- Front cover of the electrics bay in a test head hinge's base. It lets cooling air in and keeps fingers out.
- Datum: the machine's middle (x 0) and the floor (z 0), in mm.
- It lies against the rear faces of two rails, z 82 to 122 and z 324 to 364, with M5 threads at x −520, −480, −130, 170 and 480 on each rail's middle line.
- Two cross tubes, 50 wide and up to z 122, are welded to the lower rail at x −260 and 340, and run back through the panel's plane.
- The electrics tray's lid has a front flange that lies against the panel's rear face, x −536 to 520 and z 288 to 358, under the upper rail's screws.
- Air can reach it through a frame opening at x −524 to −447, z 188 to 303, and round x 228, in front of the inverter, where a strip of tape covers x 247 to 297 from z 180 to 279.
- An 80 mm fan with 3,630 mm² of free area draws the air through.
- Earth screw: M4 at x −382, z 223.
- 60 a year.

Nothing here needs a bend: the rails hold the sheet along both long edges. It is a flat 1.5 mm DC01 blank, 1,059 × 268 mm, laser cut and powder coated.

Air enters through two patches of 59 round holes, one at each place where the frame leaves room. The holes are 7 mm, too small for a finger. Together they open 118 × 38.5 = 4,540 mm². The frame's edge covers about 45 of that, the tape about 430, and the lid's flange the top row of the second patch, 7 × 38.5 = 270. That still leaves about 3,795, more than the fan's own 3,630, so the panel isn't the narrowest point. Two short slots lie beside the second patch.

The lower edge has a notch at each cross tube, 7 mm wider on each side and 6 mm higher than the tube, so the sheet lies flat in spite of the welds. Ten M5 holes and the earth screw's hole complete it.

CAD program (CadQuery, mm):

```python
"""Base panel. x and z as on the machine, y from the rails' rear faces."""

import math
import cadquery as cq

CLEAR = {3: 3.4, 4: 4.5, 5: 6, 6: 6.6, 8: 9, 10: 11, 12: 13.5, 16: 19}
SKIN = 1.5
FLOOR_Z, FLOOR_T = 70, 12
DECK_Z = FLOOR_Z + FLOOR_T
RAIL_H = 40
PAD_LENGTH = 202
PAD_Z = DECK_Z + RAIL_H
BASE_TOP = PAD_Z + PAD_LENGTH + RAIL_H
RAIL_ZS = (DECK_Z + RAIL_H / 2, BASE_TOP - RAIL_H / 2)
PAD_X = -382
EARTH_SCREW = (PAD_X, PAD_Z + PAD_LENGTH / 2)
FLAP_SCREW_XS = (-520, -480)
PANEL_SCREW_XS = (*FLAP_SCREW_XS, -130, 170, 480)
CROSS_TUBE_H = 50  # carries the electrics
CROSS_TUBE_XS = (-260, 340)
PANEL_X, PANEL_Z = (-538, 521), (90, 358)
VENTS, VENT_D, VENT_PITCH, VENT_GRID = [(-490, 240), (228, 255)], 7, 11, (7, 9)
VENT_SLOTS = [(181, 234, 24), (181, 284, 14)]  # x, z, length


def front(y):
    """The sketch plane (x, z) at this y."""
    return cq.Workplane("XZ", origin=(0, y, 0))


def vent_holes():
    columns, rows = VENT_GRID
    rise = VENT_PITCH * math.cos(math.radians(30))
    return [(x + (c - (columns - 1) / 2 + r % 2 / 2) * VENT_PITCH, z + (r - (rows - 1) / 2) * rise) for x, z in VENTS for r in range(rows)
            for c in range(columns - r % 2)]


piece = (
    front(SKIN)
    .pushPoints([(sum(PANEL_X) / 2, sum(PANEL_Z) / 2)])
    .rect(PANEL_X[1] - PANEL_X[0], PANEL_Z[1] - PANEL_Z[0])
    .extrude(SKIN)
    .edges("|Y")
    .fillet(2)
    .pushPoints([(x, PANEL_Z[0]) for x in CROSS_TUBE_XS])  # clear of the cross tubes' welds
    .rect(CROSS_TUBE_H + 14, 2 * (PAD_Z + 6 - PANEL_Z[0]))
    .cutBlind(SKIN)
    .pushPoints(vent_holes())
    .circle(VENT_D / 2)
    .cutBlind(SKIN)
)
for x, z, length in VENT_SLOTS:
    piece = piece.pushPoints([(x, z)]).slot2D(length, 4, 90).cutBlind(SKIN)
piece = (
    piece.pushPoints([(x, z) for x in PANEL_SCREW_XS for z in RAIL_ZS])
    .circle(CLEAR[5] / 2)
    .cutBlind(SKIN)
    .pushPoints([EARTH_SCREW])
    .circle(CLEAR[4] / 2)
    .cutBlind(SKIN)
)

result = piece
```
